Wrist cables run through the middle of a robot's roll drive, where a hollow shaft spins at up to 5,700 rpm. Protect them from it.

Datum is the reducer's output face, z forward:
- Spinning shaft and pulley: bore 19 mm, from z −65.5 to z 1. The pulley's six M3 screw heads spin too: they stand behind it to z −68.5, with 20 mm clear between them.
- Output flange, turning slowly with the forearm: bore 18 mm from z 2 to 18, then 24 mm to z 26.
- Forearm, screwed on last: a 54 mm recess from z 26 to 28, then a 44 mm bore.

Through it pass two 3.5 mm cables and sixteen thin PTFE wires. They twist by up to 190° each way and must not chafe. The part turns with the forearm and must never touch the spinning shaft or creep out. Grease mist is possible. Yearly need: 400.

Cables that twist want a smooth, slippery wall, so I turn the sleeve from acetal rod. It fixes to the slow flange and reaches back through the fast shaft without touching it.

The tube is 17 mm outside and 14 inside. That leaves 1 mm all round to the 19 mm spinning bore, a 1.5 mm wall, and a loose fit for the cables. It ends at z −70, 4.5 mm behind the pulley, so no cable can touch the edge of the spinning bore. The pulley's screw heads set this length, for they reach back to z −68.5: a tube that ended at z −67, just behind the pulley, would stop 1.5 mm short of their ends, and a slack cable could rub on them. This one goes 1.5 mm past them, and passes inside them with 1.5 mm all round. Both mouths are broken by 0.4 mm.

At the front a 24.08 mm seat presses into the flange's 24 mm bore. A press fit in plastic may relax, so I add a rim 49 mm across and 1.8 mm thick. It lies in the 2 mm recess, and the forearm's 44 mm bore can't let it through.

The part in build123d (millimetres):

```python
"""Cable sleeve."""

from collections import namedtuple
from build123d import *

LEAD_IN = 0.5
PRESS = 0.02
ROLL_FLANGE_T = 23
Turned = namedtuple("Turned", "outside bore threads edge", defaults=((), (), LEAD_IN))


def steps(*rows):
    """Cylinders end to end: z, diameter, z, diameter, ... z."""
    return tuple((rows[k], z) for k in range(1, len(rows), 2) for z in (rows[k - 1], rows[k + 1]))


CABLE_SLEEVE = Turned(steps(-70, 17, ROLL_FLANGE_T - 5, 24 + 4 * PRESS, ROLL_FLANGE_T + 3, 49, ROLL_FLANGE_T + 4.8), steps(-70, 14, ROLL_FLANGE_T + 4.8), edge=0.4)  # the forearm traps its rim; the tube ends behind the pulley's screw heads


def spun(points, plane=None, rounds=()):
    """A body of revolution from (radius, z); rounds: (index of a corner, its radius)."""
    with BuildPart() as part:
        with BuildSketch(Plane.XZ) as half:
            Polygon(*points, align=None)
            for k, radius in rounds:
                fillet(half.vertices().sort_by_distance((*points[k], 0))[0], radius)
        revolve(axis=Axis.Z)
    return part.part if plane is None else plane.location * part.part


def half_section(t):
    """The closed outline (radius, z) of a turned piece, with its square outer corners broken."""
    inside = t.bore or ((0, t.outside[0][1]), (0, t.outside[-1][1]))
    ring, out = [Vector(d / 2, z) for d, z in (*t.outside, *inside[::-1])], []
    thread_ends = [Vector((th.d - th.pitch) / 2, th.end) for th in t.threads if not th.male]
    for a, b, c in zip(ring[-1:] + ring, ring, ring[1:] + ring[:1]):
        u, v = (b - a).normalized(), (c - b).normalized()
        broken = u.cross(v).Z > 0.95 and b.X > 3.5 and min((b - a).length, (c - b).length) > 1.9 * t.edge and all((b - end).length > 0.1 for end in thread_ends)
        out += [b - u * t.edge, b + v * t.edge] if broken else [b]
    return [(round(p.X, 3), round(p.Y, 3)) for p in out]


t = CABLE_SLEEVE

result = spun(half_section(t))
```
